Two hoses run along the outside of a chiller's cold tank: the return at the rear wall and the drain under the floor. The same part serves both places and turns the flow through 90°, so that each hose runs straight.

Datum: the outer face of the tank's sheet, on the axis of the entry hole.
- Tank: stainless 304, 1.21 mm thick, hole 16.1 mm. Nothing may stand out inside.
- Foam, 20 mm thick, lies flat on the sheet round the part.
- Exit: axis parallel to the sheet, 54.8 mm from it. The end is square, 56 mm from the entry axis.
- On that end sits a turned stainless hose stub, with a spigot 12 mm in diameter and 1.2 mm long and a shoulder of 15 mm.
- Up to 6 L/min of water and glycol, -20 to 20 °C, close to atmospheric pressure.
- The joints must stay tight for the chiller's life.
- 2,000 a year.

Tank and stub are both stainless 304, so a bent tube of the same alloy can be welded to each, with no seal to age.

The tube is 15.88 mm outside with a 1.8 mm wall. That leaves a bore of 12.3 mm, which takes the stub's 12 mm spigot as it is, without reaming. The stub's 15 mm shoulder rests on the tube's end, with 0.4 mm of tube showing all round for the weld. At 6 L/min the liquid moves at 100 cm³/s / 1.18 cm² = 0.85 m/s.

The bend's centre line has a radius of 31.75 mm, two tube diameters. It starts 23 mm from the tank, so the foam meets only straight tube and needs just a round hole.

Measured to the corner of the centre line, both legs are 56 mm long; the first includes the 1.21 mm that passes through the sheet and ends flush inside. The part is therefore symmetrical, and a welder can't fit it the wrong way round.

CAD program (OpenSCAD, mm):

```openscad
// Tank elbow. Z = 0 is its entry end, flush with the inner face of the tank's sheet,
// so the datum on the outer face is at Z = PANEL_T. Z points away from the tank, X to the exit.

$fn = 192;

PANEL_T = 1.21;
TANK_Y = 2;
PORT_Y = 133;
TANK_HALF = 75;
TANK_OUT = TANK_HALF + PANEL_T;
TANK_BACK = TANK_Y + TANK_OUT;
// the tank's two elbows
KNEE_TUBE = 15.875;
KNEE_WALL = 1.8;
KNEE_REACH = PORT_Y - TANK_BACK;
KNEE_LEG = 56;

d = KNEE_TUBE;
bore = KNEE_TUBE - 2 * KNEE_WALL;
radius = 2 * KNEE_TUBE;
rise = KNEE_REACH + PANEL_T;  // from the sheet's inner face to the exit's axis
eps = 0.01;

// The run with a rounded corner, from its own start; over lengthens both ends.
module knee_run(d, over = 0) {
    translate([0, 0, -over])
        cylinder(d = d, h = rise - radius + over + eps);

    translate([radius, 0, rise - radius])
        rotate([90, 0, 0])
            rotate([0, 0, 90])
                rotate_extrude(angle = 90)
                    translate([radius, 0])
                        circle(d = d);

    translate([radius - eps, 0, rise])
        rotate([0, 90, 0])
            cylinder(d = d, h = KNEE_LEG - radius + over + eps);
}

module pipe(d, bore) {
    difference() {
        knee_run(d);
        knee_run(bore, over = 1);
    }
}

pipe(d, bore);
```
